On each of the two 25 mm shafts of a dry screw vacuum pump, a PTFE-lipped seal keeps bearing grease out of the gas, and this part gives the lip its running track; 2,000 are needed a year. From the end next to the screw, where a shim 32 mm across bears on it, a fixed labyrinth of 32.3 mm bore surrounds it from 2.2 to 13.7 mm, the lip, made for a 32 mm shaft, touches it between 21 and 23 mm, and the inner ring of a ball bearing stops it at 27.7 mm. It is clamped between shim and bearing, turns at 3,000 rpm for 25,000 hours at about 110 °C, and is pushed through the seal bearing end first.

Wear decides this part. The track runs at π × 0.032 m × 50/s = 5 m/s, so in 25,000 hours some 450,000 km pass under the lip. I therefore make it of 100Cr6, hardened right through to 60 HRC, as a separate sleeve, so that the shaft itself need not be that hard and a worn track can be replaced.

It is turned, hardened and ground all over. The track is plunge-ground, because the fine spiral that a travelling tool or wheel leaves could pump grease past the lip.

The outside is 32 mm, which also leaves 0.15 mm to the labyrinth. Over the last 3.5 mm it tapers to 29 mm, so that the sleeve spreads the lip as it enters instead of folding it. The taper starts at 24.2 mm, beyond the lip's track, and still leaves a face 2 mm wide to bear on the bearing's inner ring.

CAD program (OpenSCAD, mm):

```openscad
// Seal sleeve. Its tapered end goes first through the lip seal.

$fn = 96;

END_GAP = 0.2;
BELL_DEPTH = 108;
JOURNAL_D = 25;
SLEEVE_D = 32;
SHIM_T = 0.5;
S_SHIM = -END_GAP - BELL_DEPTH;
S_SLEEVE = S_SHIM + SHIM_T;
S_NOSE_BEARING = -80;
SLEEVE_LEAD_IN = [29, 3.5];

// Revolves a closed profile of [diameter, z] about Z.
module turn(profile) {
    rotate_extrude()
        polygon([for (p = profile) [p[0] / 2, p[1]]]);
}

length = S_NOSE_BEARING - S_SLEEVE;
nose = SLEEVE_LEAD_IN[0];
taper = SLEEVE_LEAD_IN[1];

turn([
    [JOURNAL_D, 0],
    [SLEEVE_D - 1, 0],
    [SLEEVE_D, 0.5],
    [SLEEVE_D, length - taper],
    [nose, length],
    [JOURNAL_D, length]
]);
```
